This link of a table-top robot arm joins a roll drive at its foot to the elbow drive at its top. Datum: z runs up the arm from the shoulder's axis, y along the elbow's axis.
- Roll drive, on the z axis: its 80 mm housing ends at z = 163. A 55 mm motor goes on 27 mm into the link. Six M3 bolts on a 62 mm circle come from below, at 30° and every 60° from +x; a 3 mm dowel sits at 195°.
- Elbow drive, axis at x = 40, z = 280: the 80 mm housing comes from −y and ends at y = 11; its 55 mm motor passes on to y = 32. Same bolts; dowel at 45° between +x and +z.
- The forearm's cheeks sweep past at y = −23 and +23.5, and its crotch 42 mm from the elbow's axis.
- A flat ring, 67/75.8 mm, lies at y = 20.8 for a rubber lip.
- A harness runs inside from drive to drive. It leaves the elbow drive at the motor's far end, on the side 30° from −z toward −x, and enters the link there in a 9 × 5.5 mm sleeve.
- Loads: 17 N m steady bending at the foot; 36 N m peak at the elbow, which the foot has to bear as well.
- 800 a year; splashed.

The link has to be hollow for motor and harness, and its hollow bends toward the elbow and closes there. Sand casting in A356 with two cores makes that; a cutter could not reach it.

Walls are 4 mm. The foot is round, with a 7 mm flange for the threads and a 55 mm bore that centres the motor. Higher up the sides flatten to about 44 mm, which leaves 1 mm to the cheek at y = −23.

The elbow drive lies in a saddle with 0.3 mm of air round its housing and bolts to a 12 mm eye, from y = 11 to 23. That leaves 0.5 mm to the other cheek. The eye's holes are threaded for 6.5 mm only and open out behind. A 4 mm floor under the saddle shuts the hollow, and a cored tunnel, 9 × 5.5 mm, takes the harness from the eye into it. The flat ring gets a 76 mm recess, 2.2 mm deep. The eye's walls are thinner than 4 mm here: 1.8 mm between tunnel and recess, 2.5 mm between tunnel and the housing's seat, and 2 mm round the recess. Just past the eye, the link's side is 3 mm thick over the tunnel. Seats, saddle and seam groove are milled.

The model, in build123d:

```python
"""Upper arm."""

import functools
import math
from bisect import bisect
from itertools import accumulate
from build123d import *

class Sizes:
    """A table of named sizes."""

    def __init__(self, **sizes):
        self.__dict__.update(sizes)


UPPER_ARM = 280
ELBOW_OFFSET = 40
ARM_SEAM = 122
METRIC = {
    2: Sizes(pitch=0.4, core=1.6, clear=2.2, head=3.8, counterbore=4.4, key=1.5),
    2.5: Sizes(pitch=0.45, core=2.05, clear=2.7, head=4.5, counterbore=5, key=2),  # narrower than the standard's, for the wall to the seal's bore
    3: Sizes(pitch=0.5, core=2.5, clear=3.4, head=5.5, counterbore=6.5, key=2.5),
    4: Sizes(pitch=0.7, core=3.3, clear=4.5, head=7, counterbore=8, key=3),
    5: Sizes(pitch=0.8, core=4.2, clear=5.5, head=8.5, counterbore=10, key=4),
}
BAND = 5  # the narrow band behind a housing
EYE = 12  # the ring of the link that a pitch housing is bolted to; it adds a seam to the barrel
EYE_THREAD = 6.5  # the thread in it
DOWEL_FIT = 0.02
TRACK = Sizes(step=0.5, cone=1.4)  # the seal's track stands over the pilot, and a cone of 20 degrees leads the lip onto it
CLAMP = Sizes(pitch=0.5, relief=1.3, groove=0.4, dip=2.2, lip=1.2, notch=3, notches=6)  # the clamp disc screws onto the hub
BEARING_WIDTH = 4
SHAFT_COLLAR = Sizes(d=15, width=0.4)
SEAL_PLATE = Sizes(rim=1.5, relief=0.7, web=2.2)  # between gear and motor; it carries the sealed front bearing
END_TURNS = Sizes(height=3, air=0.5, inside=1.1, outside=1.4)  # of the windings: over the stack, their room, and how far they keep from its bore and its rim
BOARD_THICK = 1.2
SENSOR_GAP = 1.5
BRAKE = Sizes(bore=18, play=0.1, flats=11.2, screws=(60, 180, 300), side=0.5, room=3.5)  # thin brakes for robot joints; the room behind one is the encoders'
LARGE_BRAKE = Sizes(d=39, height=10, nm=0.24, plate=1.5, disc=29, lining=2, circle=33, seat=9, bolt=2.5, screw=12, lead=(-11, -14), grams=(52, 7))
ELBOW_BRAKE = Sizes(d=35, height=7, nm=0.12, plate=1, disc=27, lining=1.2, circle=31, seat=5.5, bolt=2, screw=8, lead=(-11, -11.5), grams=(28, 4))
COVER_SEAL = Sizes(depth=2.2, wall=0.9, sleeve=1.5, reach=2, tip=0.7, grip=0.4)  # a face lip on the cover's rib, in a recess of the eye
TUNNEL = Sizes(half=4.5, near=4, far=9.5, level=8, mouth=4.5, lining=0.6, length=17.5)  # the harness's way through an eye, by depth from its outer face


class Drive(Sizes):
    """The sizes of one cartridge, and the stations along it that follow from them."""

    def __init__(self, **sizes):
        super().__init__(**sizes)
        self.back = self.nose + self.length + BAND
        self.half = (self.length + BAND) / 2
        self.middle = self.nose + self.half
        self.eye_face = self.back - EYE
        self.pilot = self.seal[0] - 2 * TRACK.step
        self.bearing_end = self.bearing_start + self.bearing[2]
        self.clamp_start = self.bearing_end - CLAMP.dip
        self.hub_end = self.bearing_end + CLAMP.lip
        self.boss_end = self.hub_end + self.boss[2]
        self.gear_end = self.hub_end + self.gear_length
        self.spline_start = self.gear_end - self.spline_width
        self.cup_start = self.front_bearing = self.gear_end + SEAL_PLATE.rim
        self.flange_end = self.cup_start + self.cup_flange
        self.plate_end = self.front_bearing + BEARING_WIDTH
        self.stack_start = self.plate_end + SHAFT_COLLAR.width
        self.stack_end = self.stack_start + self.stack
        self.rotor_hub_end = self.stack_start + self.rotor_hub
        self.overhang = self.stack - self.rotor_hub
        self.wall_start = self.rotor_hub_end + END_TURNS.height + END_TURNS.air
        self.wall_end = self.wall_start + 3
        self.coil_floor = self.wall_start + self.overhang
        self.rear_bearing = self.rotor_hub_end + 0.5
        self.spring = self.rear_bearing + BEARING_WIDTH
        if self.brake:
            self.recess_d, self.recess_depth = self.brake.d + BRAKE.side, self.brake.height + BRAKE.room
        self.cup_end = self.wall_end + self.recess_depth
        self.ring_top = self.cup_end - SENSOR_GAP
        self.shaft_end = self.ring_top - 1.8
        self.board_top = self.cup_end + BOARD_THICK


LARGE = Drive(
    name="Large", variant="Large", brake=LARGE_BRAKE, d=80, length=41, nose=0, bearing=(40, 56, 8), bearing_start=4.5, seal=(45, 52), shoulder=45, neck=36, clamp_d=48, band_bore=74,
    gear=20, gear_d=70, gear_length=14, spline_width=6, spline_circle=62, flexspline_d=51, boss=(20, 32, 2), flex_circle=26, flex_screws=12, ratio=160, rated=28, peak=36,
    bolt=3, bolts=6, bolt_angle=0, bolt_circle=62, tie_seat=3.6, tie_length=(45, 40), gear_screw=25, pin_angle=285, pins=(20, 14), cup_flange=1.5,
    hub_bolt=4, hub_circle=32, hub_screw=12, hub_thread=9.2, pad=4.5, dowel=3, dowel_radius=18, dowel_slot=3.8, way_d=24, spot_d=41,
    stator_d=52, gap_d=36, stack=15, rotor_hub=13, coils=18, sleeve_d=55, cup_edge=1.2, board_d=51, board_circle=46, sockets=(9.5, 20), drop=30,
    phase_radius=22.8, phase_d=3.5, phase_pitch=2.6, phase_wire=1.3, fan=5.5, motor_nm=0.27, rib_d=70, cover_seal=(67, 76), tunnel_end=55,
    motor_grams=(100, 64), grams=Sizes(bearing=58, spline=85, flexspline=19, generator=28, seal=3))
SHORT = Drive(**vars(LARGE) | dict(variant="Elbow", brake=ELBOW_BRAKE, nose=4, pad=4, stack=11, rotor_hub=8, motor_nm=0.25, motor_grams=(76, 47)))
WALL = 4
DRAFT = 1.5
FLANGE = 7  # at a roll cartridge's rear
GROOVE = (0.5, 0.4)  # the seam behind the narrow band: width and depth
SADDLE_GAP = 0.3
ARM = Sizes(
    pitch=SHORT, start=ARM_SEAM + LARGE.length, eye=(ELBOW_OFFSET, UPPER_ARM), lean=30, floor=WALL,
    rows=[(163, -40, 40, 40, 2), (173, -40, 40, 40, 2), (185, -38.5, 40, 39.5, 2.1), (197, -35.5, 40, 38.5, 2.4), (211, -31, 41, 37, 2.7), (225, -26, 43.5, 36, 3), (238, -19, 49, 36, 3), (252, -11.5, 58, 36, 3), (265, -3, 62, 36, 3), (276, 5, 62, 36, 3)],
    flats=[(163, -90, 90, 51, 30), (172, -90, 90, 44, 30), (183, -90, 90, 37.5, 30), (197, -90, 90, 30.5, 30), (213, -90, 100, 24.5, 30), (230, -90, 110, 22, 30), (276, -70, 130, 22, 30)])


def row_at(rows, z):
    """The section at z, on curves that pass through the rows and never overshoot them."""
    steps = [b[0] - a[0] for a, b in zip(rows, rows[1:])]
    rates = [[(v - u) / h for u, v in zip(a, b)] for a, b, h in zip(rows, rows[1:], steps)]
    slopes = [rates[0], *([2 * p * q / (p + q) if p * q > 0 else 0 for p, q in zip(a, b)] for a, b in zip(rates, rates[1:])), rates[-1]]
    k = min(max(bisect([r[0] for r in rows], z) - 1, 0), len(steps) - 1)
    t, h = (z - rows[k][0]) / steps[k], steps[k]
    return [(1 + 2 * t) * (1 - t) ** 2 * a + t * (1 - t) ** 2 * h * p + t * t * (3 - 2 * t) * b + t * t * (t - 1) * h * q for a, b, p, q in zip(rows[k], rows[k + 1], slopes[k], slopes[k + 1])][1:]


def ray(shape, middle, angle):
    """How far the outline of one section lies from x = middle. Full sections lean in by the draft."""
    x0, x1, half, full = shape
    lean = math.tan(math.radians(DRAFT)) * min((full - 2) / 4, 1)
    near, far = 0, 120
    for _ in range(26):
        r = (near + far) / 2
        x, y = middle + r * math.cos(angle) - (x0 + x1) / 2, r * math.sin(angle)
        near, far = (r, far) if ((abs(x) + lean * y) * 2 / (x1 - x0)) ** 2 + (y / half) ** full < 1 else (near, r)
    return near


def outline(z, shapes, blend):
    """Four splines round the shapes at z: joined with a soft crease (blend > 0), or trimmed by each other with a soft edge (blend < 0)."""
    middle, rays, count = (shapes[0][0] + shapes[0][1]) / 2, 90, 16
    quarters = []
    for way in (1, -1):
        fine = []
        for k in range(rays + 1):
            angle = math.pi / 2 * (1 - way * (1 - k / rays))
            lengths = [ray(shape, middle, angle) for shape in shapes]
            r = (max if blend > 0 else min)(lengths)
            if len(shapes) > 1:
                r += blend / 4 * max(1 - abs((lengths[0] - lengths[1]) / blend), 0) ** 2
            fine.append(Vector(middle + r * math.cos(angle), r * math.sin(angle), z))
        legs = [b - a for a, b in zip(fine, fine[1:])]
        run = [0, *accumulate(leg.length for leg in legs)]
        spots = [(bisect(run, s := run[-1] * k / count) - 1, s) for k in range(1, count)]
        points = [fine[0], *(fine[i] + legs[i] * ((s - run[i]) / legs[i].length) for i, s in spots), fine[-1]]
        ends = [legs[0].normalized() * (run[-1] / count), Vector(-way * run[-1] / count, 0, 0)]
        for side in (1, -1):
            flip = lambda v: Vector(v.X, side * v.Y, v.Z)
            quarters.append(Edge.make_spline([flip(p) for p in points], [flip(e) for e in ends], parameters=list(range(count + 1)), scale=False))
    return quarters


def shrunk(rows, z, wall):
    """The section at z, less a wall that is measured square to the skin."""
    (x0, x1, half, full), below, above = row_at(rows, z), row_at(rows, z - 0.5), row_at(rows, z + 0.5)
    left, right, side = (wall * math.hypot(1, b - a if z else 0) for a, b in zip(below[:3], above[:3]))
    return x0 + left, x1 - right, half - side, full


def sculpt(tables, blend, z0, z1, wall=0.0, step=4):
    """The loft from z0 to z1 through one table of rows, or two that blend; with wall, the room inside it."""
    count = round((z1 - z0) / step)
    heights = [z0 + (z1 - z0) * k / count for k in range(count + 1)]
    return Solid.make_loft([Wire(outline(z, [shrunk(rows, z, wall) for rows in tables], blend)) for z in heights])


@functools.cache
def limb_skin(limb, wall=0.0):
    """The upper arm's outside: round at its roll joint, flat-sided where it meets the elbow drive. With wall, the room inside it."""
    return sculpt([limb.rows, limb.flats], -4, limb.start + (FLANGE if wall else 0), limb.rows[-1][0], wall, step=5)


CUT = Mode.SUBTRACT


def broken(points):
    """A turned outline of (r, z) or (r, z, chamfer), with its chamfers put in."""
    out = []
    for k, point in enumerate(points):
        if len(point) == 2:
            out.append(point)
            continue
        for other in (points[k - 1], points[(k + 1) % len(points)]):
            share = point[2] / math.dist(point[:2], other[:2])
            out.append((point[0] + (other[0] - point[0]) * share, point[1] + (other[1] - point[1]) * share))
    return out


def spun(points):
    """The solid that an outline of (r, z) sweeps about z."""
    return Solid.revolve(Face(Wire.make_polygon([(r, 0, z) for r, z in broken(points)])), 360, Axis.Z)


def ring(outside, inside, z0, z1):
    return spun([(inside / 2, z0), (outside / 2, z0), (outside / 2, z1), (inside / 2, z1)])


def block(x0, x1, y0, y1, z0, z1):
    return Solid.make_box(abs(x1 - x0), abs(y1 - y0), abs(z1 - z0), Plane((min(x0, x1), min(y0, y1), min(z0, z1))))


def drill_point(d):
    return d / 2 / math.tan(math.radians(59))


def tap_drill_depth(size, depth, spare=3.5):
    return depth + spare * METRIC[size].pitch


def blind_thread(size, z, depth, way, spare=3.5):
    """A tapped hole from z, up (way = 1) or down (-1), with its tap drill's hole behind it, which is spare pitches deeper."""
    r, drilled = METRIC[size].core / 2, tap_drill_depth(size, depth, spare)
    return spun([(x, z + way * d) for x, d in ((0, 0), (size / 2, 0), (size / 2, depth), (r, depth), (r, drilled), (0, drilled + drill_point(2 * r)))])


def on_circle(d, angles):
    return [(d / 2 * math.cos(math.radians(a)), d / 2 * math.sin(math.radians(a))) for a in angles]


def tie_bolts(size):
    return on_circle(size.bolt_circle, [size.bolt_angle + 360 / size.bolts * k for k in range(size.bolts)])


def cup_dowel(size):
    """It stands in the link, and clocks the motor cup, which carries the encoders' chips."""
    return on_circle(size.bolt_circle, [size.pin_angle])[0]


def holes(points, cutter):
    """Cuts the same hole at each of the points, in the piece that is being built."""
    with Locations(*points):
        add(cutter, mode=CUT)


def housing_length(size, pitch):
    return size.eye_face if pitch else size.length


def wear_level(size):
    return size.back - COVER_SEAL.depth


def pitch_place(size, x, z, lean):
    """A pitch cartridge in the link whose eye holds it."""
    return Pos(x, -size.middle, z) * Rot(0, lean, 0) * Rot(-90, 0, 0)


def roll_place(z):
    """A large roll cartridge, with the harness leaving it toward +x, where its link is deepest."""
    return Pos(0, 0, z) * Rot(0, 0, -90)


def housing_seat(size, place, thick, bore_depth, pitch=False, blind=0):
    """Cuts what a link needs to carry a housing: the bore for the motor cup, the threads for the tie bolts and the dowel's hole."""
    r, z = size.sleeve_d / 2, housing_length(size, pitch)
    with Locations(place):
        add(spun([(0, z), (r + 0.3, z), (r, z + 0.3), (r, z + bore_depth), (0, z + bore_depth)]), mode=CUT)
        holes(tie_bolts(size), blind_thread(size.bolt, z, blind, 1) if blind else ring(size.bolt, 0, z, z + thick))
        holes([cup_dowel(size)], ring(size.dowel - DOWEL_FIT, 0, z, z + thick))


def seam_groove(size, place):
    with Locations(place):
        add(ring(size.d + 4, size.d - 2 * GROOVE[1], size.back, size.back + GROOVE[0]), mode=CUT)


def eye(size, place):
    """Cuts the saddle for a pitch cartridge, and adds the eye that it is bolted to, with the recess for the cover's seal."""
    seal, floor = size.cover_seal[1] / 2, wear_level(size)
    with Locations(place):
        add(ring(size.d + 2 * SADDLE_GAP, 0, -20, size.eye_face), mode=CUT)
        add(ring(size.d, 0, size.eye_face, size.back))
    housing_seat(size, place, EYE, EYE, True)
    with Locations(place):
        holes(tie_bolts(size), ring(METRIC[size.bolt].clear, 0, size.eye_face + EYE_THREAD, size.back))
        add(spun([(0, floor), (seal, floor), (seal, size.back - 0.3), (seal + 0.3, size.back), (0, size.back)]), mode=CUT)
        add(eye_notch(size), mode=CUT)
        add(tunnel(size), mode=CUT)


def eye_notch(size):
    """From the eye's outer face down into the tunnel."""
    length = 13
    with BuildPart() as notch:
        with BuildSketch(Plane.XY.offset(size.back - TUNNEL.near)):
            with Locations((0, size.sleeve_d / 2 + TUNNEL.mouth - length / 2)):
                RectangleRounded(2 * TUNNEL.half, length, 3.2)
        extrude(amount=TUNNEL.near)
    return notch.part


def tunnel(size):
    """Cored from the eye's bore into the link, so that the harness never meets the open saddle."""
    return block(-TUNNEL.half, TUNNEL.half, size.sleeve_d / 2 - 4, size.tunnel_end, size.back - TUNNEL.far, size.back - TUNNEL.near)


@functools.cache
def limb_room(limb):
    """The hollow, closed by the floor of the saddle."""
    floor = pitch_place(limb.pitch, *limb.eye, limb.lean) * ring(LARGE.d + 2 * (SADDLE_GAP + limb.floor), 0, -20, limb.pitch.back + 20)
    return limb_skin(limb, WALL).cut(floor)


@functools.cache
def make_limb(limb):
    """A roll cartridge is bolted to its foot, a pitch cartridge to its eye."""
    foot = roll_place(limb.start - LARGE.length)
    with BuildPart() as casting:
        add(limb_skin(limb))
        add(limb_room(limb), mode=CUT)
        eye(limb.pitch, pitch_place(limb.pitch, *limb.eye, limb.lean))
        housing_seat(LARGE, foot, FLANGE + 1, FLANGE + 1)
        seam_groove(LARGE, foot)
    return casting.part


result = make_limb(ARM)
```
